When an SFP transceiver is unlatched, something must push it out past its catch. This part does so for all four ports of a cage. Sizes in mm: x from the cage's middle, y back from its mouth, z up from the board.
- Ports centred at x ±7.125 and ±21.375, 14.0 wide, roof at z 9.45.
- The cage's closed rear wall is at y 48.8, and 56.75 wide inside.
- In each port a socket, 11.2 wide and 5.4 high, ends at y 47.6.
- A latched transceiver's rear face is at y 47.25, above the socket. It must be pressed with 11.5 to 22 N.
- Partitions 0.25 thick stand at x 0 and ±14.25. Notches in their rear edges, 0.2 deep and 1.3 high from z 0.5, can hold the part.
- No fasteners; it must stay in place in an empty port. 60,000 a year.

Only 1.2 mm lies between socket and rear wall, so the spring has to work above the socket. One band, 0.2 mm thick and 1.2 mm high, lies along the rear wall in the partitions' notches and serves all four ports. From it a 1 mm wide stem rises behind each socket and spreads into two wings.

The wings pass 0.2 mm over the socket and reach forward to y 46.3. A latched transceiver presses their tips back by 47.25 - 46.3 = 0.95 mm. They taper toward the tips, which spreads the bending along them.

Stainless spring steel 301 is strong enough at this gauge. A progressive die forms the part, with bends at 0.8 mm, four thicknesses.

I estimate 13 N/mm, so about 12 N when latched. That is only just over the lower limit, and the wings' set must be tuned on measured parts.

The part in FreeCAD (millimetres):

```python
"""Kick spring. A pair of wings for each port, on a band that lies along the cage's rear wall"""

import FreeCAD as App
import Part
from FreeCAD import Vector

PITCH, PORT_H, PORT_L = 14.25, 8.95, 48.8
PORT_X = [(k - 1.5) * PITCH for k in range(4)]
CAGE_T = 0.25
CAGE_X = 2 * PITCH
PORT_Z = 0.5
ROOF_Z = PORT_Z + PORT_H
KICK_T, KICK_Y, KICK_X, KICK_BAND = 0.2, 46.3, (0.7, 4, 6.3), 1.2  # kick-out spring: its tips' depth; root, knee and tip of a wing
SOCKET_L = 9.2
SOCKET_H = 5.4
SOCKET_Y = 38.4


def prism(points, direction):
    """Solid swept along the direction from the closed outline through the points."""
    return Part.Face(Part.makePolygon(points + points[:1])).extrude(direction)


def bent(points, t, radius, height):
    """Upright sheet whose middle runs through the points, with a right turn of one inside radius at each corner."""
    points = [Vector(x, y, 0) for x, y in points]
    runs = [(b - a).normalize() for a, b in zip(points, points[1:])]
    normals = [Vector(-d.y, d.x, 0) for d in runs]
    mitres = [normals[0], *[(a + b) * (1 / (1 + a.dot(b))) for a, b in zip(normals, normals[1:])], normals[-1]]
    inside = [p - m * (t / 2) for p, m in zip(points, mitres)]
    outside = [p + m * (t / 2) for p, m in zip(points, mitres)]
    sheet = prism(inside + outside[::-1], Vector(0, 0, height))
    for skin, r in ((inside, radius), (outside, radius + t)):
        for corner in skin[1:-1]:
            middle = corner + Vector(0, 0, height / 2)
            edge = min(sheet.Edges, key=lambda e: e.CenterOfMass.distanceToPoint(middle))
            sheet = sheet.makeFillet(r, [edge])
    return sheet


def kick_wings():
    """Two tapered wings on a stem. They reach over the socket, and press a latched transceiver, whose rear is at y = 47.25,
    with 12 N (INF-8074i: 11.5 to 22)"""
    (root, knee, tip), y, low, top = KICK_X, PORT_L - KICK_T / 2, SOCKET_H + 0.2, ROOF_Z - 0.65
    wing = [(root, y), (knee, SOCKET_Y + SOCKET_L + 0.3), (tip, KICK_Y + KICK_T / 2)]
    sheet = bent([(-x, y) for x, y in reversed(wing)] + wing, KICK_T, 4 * KICK_T, top)
    half = [(0.5, PORT_Z), (0.5, 2.2), (knee, low), (tip + 0.3, low + 0.9), (tip + 0.3, top - 1.7), (knee, top)]
    outline = prism(
        [Vector(x, PORT_L, z) for x, z in half + [(-x, z) for x, z in reversed(half)]],
        Vector(0, -(PORT_L - KICK_Y + 1), 0),
    )
    return sheet.common(outline)


length = 2 * CAGE_X - CAGE_T - 0.1
band = Part.makeBox(length, KICK_T, KICK_BAND, Vector(-length / 2, PORT_L - KICK_T, PORT_Z))
wings = kick_wings()
result = band.multiFuse([wings.translated(Vector(x, 0, 0)) for x in PORT_X]).removeSplitter()
Part.show(result)
```
